The body of a wafer-handling robot is a cylinder, and this piece closes its front half. 200 a year. Heights count from the base flange, angles from straight ahead.
- It lies on a top plate and two side posts of 119 mm radius; the body is 396 mm high.
- M4 threads: at height 390 at 0°, ±42° and ±84°; at heights 10, 123 and 256 at ±84°.
- A matching rear half meets it at ±90°.
- Handle feet, 12 mm wide and 21 mm high, straddle that seam at heights 216 and 341.
- A motor 60 mm square and 110 mm high stands 90 mm ahead of the axis and breaks through the cylinder; cables pass beside it.
- A connector box, 168 mm wide and reaching height 189, hides that area.
- Two M4 cable mounts hang inside at height 194, ±42°.
- It is wiped clean and handled in service.

The cover carries no load, but it must be clean, round and safe to handle. I cut it by laser from 1 mm stainless 304, roll it to a half shell of 120 mm outer radius and polish it. That needs no press tool.

The front opening spans ±33° up to height 172. It is about 131 mm wide, so the 60 mm motor and the cables pass, and the box still overlaps it by 17 mm at the top. The cable mounts' holes lie in the full sheet above it.

Each half stops 0.25 mm short of the seam, so the two never fight. The notches for the handle feet are 22 mm high and reach 6.5 mm from the seam's middle, which leaves 0.5 mm all round. All holes are 4.5 mm for M4. A note on the drawing calls for every edge to be broken by 0.2 to 0.3 mm, on both faces of the flat blank before it is rolled. Hands take hold at the top rim and seams, but to break only the outer edges there is not enough: the inner edges, the foot, the notches and the opening would stay as sharp as the laser leaves them, and can cut fingers that lift the cover off or wipe round a handle. At 0.3 mm on both faces, 0.4 mm of the sheet's edge stays square between the breaks. The program draws them at rim, foot and seams; notches, opening and holes are drawn sharp, and get theirs by the note.

CAD program (CadQuery, mm):

```python
"""Front cover."""

import math
import cadquery as cq


def polar(r, angle):
    return r * math.cos(math.radians(angle)), r * math.sin(math.radians(angle))


CLEARANCE = {2: 2.4, 3: 3.4, 4: 4.5, 5: 5.5, 6: 6.6, 8: 9}
BODY_R, BODY_H, COVER_T, TOP_T, SEAM = 120, 396, 1, 12, 0.5
INNER_R = BODY_R - COVER_T
RIM_ANGLES, SEAM_ANGLE, SEAM_SCREWS_H, CABLE_MOUNT_H = (-84, -42, 0, 42, 84), 84, (10, 123, 256), 194
COVER_OPENING = (33, 172)  # degrees to each side, height
COVER_EDGE = 0.3  # every edge is broken by 0.2 to 0.3 on both faces of the flat blank; those of notches, opening and holes are drawn sharp
HANDLE_L = 146
HANDLE_T = 12
HANDLE_H = 278.5
HANDLE_FOOT = 21
HANDLE_SCREWS = (-(HANDLE_L - HANDLE_FOOT) / 2, (HANDLE_L - HANDLE_FOOT) / 2)

# (height, angle) of each screw
RIM_PLACES = [(BODY_H - TOP_T / 2, a - 90) for a in RIM_ANGLES]
SEAM_PLACES = [(h, a - 90) for h in SEAM_SCREWS_H for a in (SEAM_ANGLE, -SEAM_ANGLE)]
MOUNT_PLACES = [(CABLE_MOUNT_H, a - 90) for a in RIM_ANGLES[1::2]]


def block(x0, x1, y0, y1, z0, z1):
    return cq.Workplane("XY", origin=(x0, y0, z0)).box(x1 - x0, y1 - y0, z1 - z0, centered=False)


def clearance(z, angle, m, depth):
    """A radial drill for a screw hole, from just outside the cover inwards."""
    return (
        cq.Workplane("YZ", origin=(BODY_R - depth, 0, z))
        .circle(CLEARANCE[m] / 2)
        .extrude(depth + 0.3)
        .rotate((0, 0, 0), (0, 0, 1), angle)
    )


def body_cover(front):
    cover = (
        cq.Workplane("XY")
        .circle(BODY_R)
        .circle(INNER_R)
        .extrude(BODY_H)
        .cut(block(-BODY_R - 1, BODY_R + 1, -SEAM / 2, BODY_R + 1, -1, BODY_H + 1))
    )
    # the edges of the outside and inside skins
    cover = cover.edges("|Z or %CIRCLE").chamfer(COVER_EDGE)
    for h in HANDLE_SCREWS:
        cover = cover.cut(
            block(-BODY_R, BODY_R, -HANDLE_T / 2 - SEAM, 0, HANDLE_H + h - HANDLE_FOOT / 2 - SEAM, HANDLE_H + h + HANDLE_FOOT / 2 + SEAM)
        )
    places = RIM_PLACES + SEAM_PLACES
    if front:
        opening = (
            cq.Workplane("XY")
            .polyline([(0, 0), *[polar(2 * BODY_R, way * COVER_OPENING[0] - 90) for way in (-1, 1)]])
            .close()
            .extrude(COVER_OPENING[1])
        )
        cover = cover.cut(opening)
        places = places + MOUNT_PLACES
    for z, angle in places:
        cover = cover.cut(clearance(z, angle, 4, 2))
    return cover


result = body_cover(True)
```
